A service opening in the side of an instrument needs a cover that keeps dust out and fingers off the adjuster inside.

- Opening, from its floor outward: 13 mm bore in aluminium, 3.3 mm deep to the instrument's side, with a 0.3 mm chamfer at the mouth.
- On the floor sits a hexagon nut, 9.2 mm over corners and 2 mm high, level with its screw's end. Neither may be touched.
- The visible face lies level with the side.
- It goes in by hand, and comes out undamaged when two 1.5 mm hexagon keys push from inside, 5.4 mm either side of the axis.
- It stays put in transport at −10 °C.
- Yearly need: 400, two on each instrument.

It has to grip, yet come out again, so it is a springy cup rather than a solid disc. Acetal gives without cracking, and at 400 a year it is turned from black rod.

A barb 0.6 mm long runs round the skirt at 13.09 mm, 0.09 over the bore. Acetal shrinks more than aluminium: over 30 K that is about 13 × 87 × 10⁻⁶ × 30 = 0.03 mm, so most of the grip remains at −10 °C. Behind the barb the plug is 12.95 mm across and slides freely. The skirt there is only about 0.5 mm thick, which keeps the push low.

The hollow, 11.9 mm wide and 2.3 deep, clears the nut by 0.3 mm on top. The rim stops on the bore's floor, which brings the 1 mm face level with the side. A tapered lead below the barb starts it in the bore.

The model, in FreeCAD:

```python
"""Plug. A cup over the lock nut. A barb round its thin skirt grips the bore, and the rim stops on the bore's floor."""

import FreeCAD as App
import Part
from FreeCAD import Vector

LEAD_IN = 0.3                             # chamfer where two pieces are slid together
PLUG_D = 13
PLUG_L, PLUG_FACE, PLUG_HOLLOW, PLUG_PLAY = 3.3, 1, 11.9, 0.05
BARB_PRESS, BARB_LEAD, BARB_LAND, BARB_BACK = 0.09, 0.12, 0.6, 0.2   # goes in with about 50 N, comes out with 30 N, and stays tight in the cold


def section(*points):
    """Half of a round piece's section, as (radius, z)."""
    corners = [Vector(x, 0, z) for x, z in points]
    return Part.Face(Part.makePolygon(corners + corners[:1]))


r, barb, inside, room = (PLUG_D - PLUG_PLAY) / 2, (PLUG_D + BARB_PRESS) / 2, PLUG_HOLLOW / 2, PLUG_L - PLUG_FACE
plug = section((inside, 0), (barb - BARB_LEAD, 0), (barb, LEAD_IN), (barb, LEAD_IN + BARB_LAND), (r, LEAD_IN + BARB_LAND + BARB_BACK),
               (r, PLUG_L), (0, PLUG_L), (0, room), (inside, room)).revolve(Vector(0, 0, 0), Vector(0, 0, 1), 360)

result = plug
Part.show(result)
```
